The rod carries the force of a 25 mm air cylinder to the customer's load: 491 N push and 412 N pull at most, with no side load. Blows at the end stops are estimated at up to 1.9 kN. All lengths are from the shoulder that bears on the piston.

Backward: two piston discs, 3 mm each with a 6 H8 hole and an O-ring between them, then an M6 washer (1.6 mm) and nut (5.2 mm), tightened to 4 N m. There is room for 16 mm.

Forward: the rod slides in a 10 mm PTFE-lined bush and through a rubbing seal. With the rod in, the seal's wiping edge is at 42.1 mm. The rod's end should stand 5 to 6 mm beyond the cap face, which is at 41.9 mm. It needs a female M5 thread with 8 mm usable, and a hold for a 9 mm spanner.

Expect moist air and speeds up to 500 mm/s.

Moisture and a rubbing seal call for stainless steel; 303 also turns freely. The rod is turned with grinding stock, then ground centreless to 10 f8 and Ra 0.4 for bush and seal.

The stub's first 6 mm is plain, 5.97 mm across, to centre both discs and seat their O-ring. The M6 thread follows. Discs, washer and nut take 12.8 mm, so the stub is 14 mm long. Tightening gives about 3.3 kN, or 166 MPa on the thread's 20.1 mm², and keeps the joint closed against the 1.9 kN blow.

The front end is at 47.4 mm, 5.5 mm beyond the cap. Its last 4.6 mm is reduced to 9.8 mm, so burrs from a spanner on the 9 mm flats clear the bush when the rod is withdrawn. The full diameter lasts to 42.5 mm, still ahead of the wiping edge. The M5 thread has 10 mm of length behind a 2 mm counterbore.

CAD program (CadQuery, mm):

```python
"""Piston rod."""

import math
import cadquery as cq

STROKE = 25
TRAVEL = STROKE + 0.3  # from stop to stop, so that the stroke holds +1/0
LEAD = 0.3  # chamfer of the shoulder's rim and of the counterbore's mouth
M5 = 5
M5_CORE = 4.2
DRILL_POINT = 118
BARREL_L = 14.5 + STROKE
CAP_T = 12.5
STOP_L = 2.6
PISTON_HALF = (BARREL_L - TRAVEL) / 2 - STOP_L
DISC_T = 3
ROD_D = 9.97  # 10 f8
ROD_OUT = 5.5
NOSE_D, NOSE_L, NOSE_RAMP, NOSE_EDGE = 9.8, 4.6, 0.3, 0.15  # under size, so that a spanner's burrs clear the bush when the rod is taken out
FLATS_AF, FLATS_L = 9, 3.5
ROD_SINK_D, ROD_SINK_L = 5.3, 2
ROD_TAP, ROD_DRILL = 12, 15  # M5 thread for the load
STUB_D, STUB_L, STUB_POINT = 5.97, 14, 0.7  # the major diameter of M6 6g, which slips through the discs
BARREL_Z = CAP_T
FRONT_Z = BARREL_Z + BARREL_L
TOP_Z = FRONT_Z + CAP_T
PISTON_Z = BARREL_Z + STOP_L + PISTON_HALF
SHOULDER_Z = PISTON_Z + DISC_T
ROD_FACE_Z = TOP_Z + ROD_OUT
ROD_L = ROD_FACE_Z - SHOULDER_Z


def point_length(d):
    """Length of a drill's point."""
    return d / 2 / math.tan(math.radians(DRILL_POINT / 2))


def turned(*points):
    """A solid of (radius, height) points, revolved about Z."""
    return cq.Workplane("XZ").polyline(points).close().revolve(360, (0, 0, 0), (0, 1, 0))


def drilling(d, depth):
    """A drilled hole that goes down from z = 0."""
    return turned((0, 0), (d / 2, 0), (d / 2, -depth), (0, -depth - point_length(d)))


r, nose, stub, sink = ROD_D / 2, NOSE_D / 2, STUB_D / 2, ROD_SINK_D / 2
rod = turned((0, -STUB_L), (stub - STUB_POINT, -STUB_L), (stub, STUB_POINT - STUB_L), (stub, 0), (r - LEAD, 0), (r, LEAD),
             (r, ROD_L - NOSE_L - NOSE_RAMP), (nose, ROD_L - NOSE_L), (nose, ROD_L - NOSE_EDGE), (nose - NOSE_EDGE, ROD_L), (0, ROD_L))
# Countersink, counterbore and M5 thread
rod = rod.cut(turned((0, ROD_L), (sink + LEAD, ROD_L), (sink, ROD_L - LEAD), (sink, ROD_L - ROD_SINK_L), (M5 / 2, ROD_L - ROD_SINK_L - point_length(ROD_SINK_D - M5)),
                     (M5 / 2, ROD_L - ROD_TAP), (0, ROD_L - ROD_TAP)))
rod = rod.cut(drilling(M5_CORE, ROD_DRILL).translate((0, 0, ROD_L)))
flats = (
    cq.Workplane("XY", origin=(0, 0, ROD_L))
    .rarray(FLATS_AF + ROD_D, 1, 2, 1)
    .rect(ROD_D, ROD_D)
    .extrude(-FLATS_L)
)

result = rod.cut(flats)
```
